The eccentric shaft of our ironworker turns in two bronze bushes, one in each frame plate. This part carries a bush in its plate. Two a machine make 400 a year, and one design must serve front and rear.

Each plate is 31.75 mm thick, with a 120 mm bore that has a 1 mm chamfer at its outer mouth. Around it are four M12 threads on a 152 mm circle, at 45° to the vertical.

The bush is 92.08 mm outside and 80 inside. It reaches from 32.6 mm inside the plate's outer face to 28.2 outside it, and is pressed in. It has one grease hole, which must stay in line with the plate's grease way. That way meets the bore at half the plate's thickness, from above in the front plate and from the side in the rear one.

The largest cut loads the shaft with 630 kN, half on each bush. The part must be removable from outside, and with its screws it may stand out 21 mm from the plate.

Half of 630 kN has to pass from bush to plate without loading the screws. A spigot of 119.97 mm does that, as deep as the plate. Less chamfers it bears 315,000 / (120 × 29) = 90 N/mm². Its wall round the bush is 14 mm.

The part is turned from C45 hollow bar. Spigot and bore are cut in one chucking, so the bush runs true to the plate's bore. An R0.8 corner under the rim fits inside the bore's chamfer.

The rim is 182 mm across and 18 thick, which supports the bush further out. Screw heads 12 mm high are sunk by 10, so the whole stands out 20 mm.

A 6 mm grease hole crosses the spigot at half its depth. The screws are a quarter turn apart, so the same piece, turned by 90°, meets the grease way in either plate. A 6 mm pin in the seam keeps the bush from turning. Two M8 threads in the rim push the close-fitting spigot out again.

The part in FreeCAD (millimetres):

```python
"""Bearing flange."""

import math
import FreeCAD as App
import Part
from FreeCAD import Vector


def polar(radius, angle, about=(0, 0)):
    return about[0] + radius * math.cos(math.radians(angle)), about[1] + radius * math.sin(math.radians(angle))


def diagonals(radius):
    """Four places on a circle, between the axes."""
    return [polar(radius, 45 + 90 * k) for k in range(4)]


T32 = 31.75
CLEAR = {4: 4.5, 5: 5.5, 6: 6.6, 8: 9, 10: 11, 12: 13.5, 16: 17.5, 20: 22}
CAP_HEAD = {5: (8.5, 4), 6: (10, 5), 8: (13, 6), 10: (16, 8), 12: (18, 10), 16: (24, 14)}  # ISO 4762: head, key
FEED_D = 6
FLANGE_D = 182
FLANGE_T = 18
SPIGOT_D = 120
MAIN_BUSH_D = 92
FLANGE_CIRCLE, FLANGE_SINK = 76, 10
FLANGE_SCREWS = diagonals(FLANGE_CIRCLE)
FLANGE_JACKS = [polar(FLANGE_CIRCLE, angle) for angle in (75, 280)]
BUSH_PIN_AT, BUSH_PIN = polar(47.5, 23), (6, 12)  # in the seam of flange and bush, it keeps their grease holes in line
UP = Vector(0, 0, 1)
DOWN = Vector(0, 0, -1)
REAR = Vector(0, 1, 0)


def at_level(points, z):
    return [Vector(x, y, z) for x, y in points]


def drill(mouths, way, diameter, depth):
    return [Part.makeCylinder(diameter / 2, depth, mouth, way) for mouth in mouths]


def holes(points, diameter, z0, z1):
    return drill(at_level(points, z0), UP, diameter, z1 - z0)


def counterbore(mouths, way, size, sink, depth):
    """Holes for ISO 4762 screws."""
    return drill(mouths, way, CLEAR[size], depth) + drill(mouths, way, CAP_HEAD[size][0] + 2, sink)


def make_bearing_flange():
    bore, spigot, rim = MAIN_BUSH_D / 2, (SPIGOT_D - 0.03) / 2, FLANGE_D / 2
    fillet = 0.8
    points = [(spigot + fillet, 0), (rim - 0.5, 0), (rim, 0.5), (rim, FLANGE_T - 2), (rim - 2, FLANGE_T), (bore + 1, FLANGE_T), (bore, FLANGE_T - 1), (bore, -T32), (spigot - 1.5, -T32), (spigot, 1.5 - T32), (spigot, -fillet)]
    corners = [Vector(r, 0, z) for r, z in points]
    inset = fillet * (1 - math.sqrt(0.5))
    arc = Part.Arc(corners[-1], Vector(spigot + inset, 0, -inset), corners[0]).toShape()
    profile = Part.Face(Part.Wire(Part.makePolygon(corners).Edges + [arc]))
    flange = profile.revolve(Vector(0, 0, 0), UP, 360)

    cuts = counterbore(at_level(FLANGE_SCREWS, FLANGE_T), DOWN, 12, FLANGE_SINK, FLANGE_T)
    cuts += holes(FLANGE_JACKS, 8, 0, FLANGE_T)  # M8, to draw it out
    cuts += drill([Vector(*BUSH_PIN_AT, FLANGE_T)], DOWN, *BUSH_PIN)
    cuts += drill([Vector(0, 0, -T32 / 2)], REAR, FEED_D, SPIGOT_D)  # grease way
    for tool in cuts:
        flange = flange.cut(tool)
    return flange


result = make_bearing_flange()
Part.show(result)
```
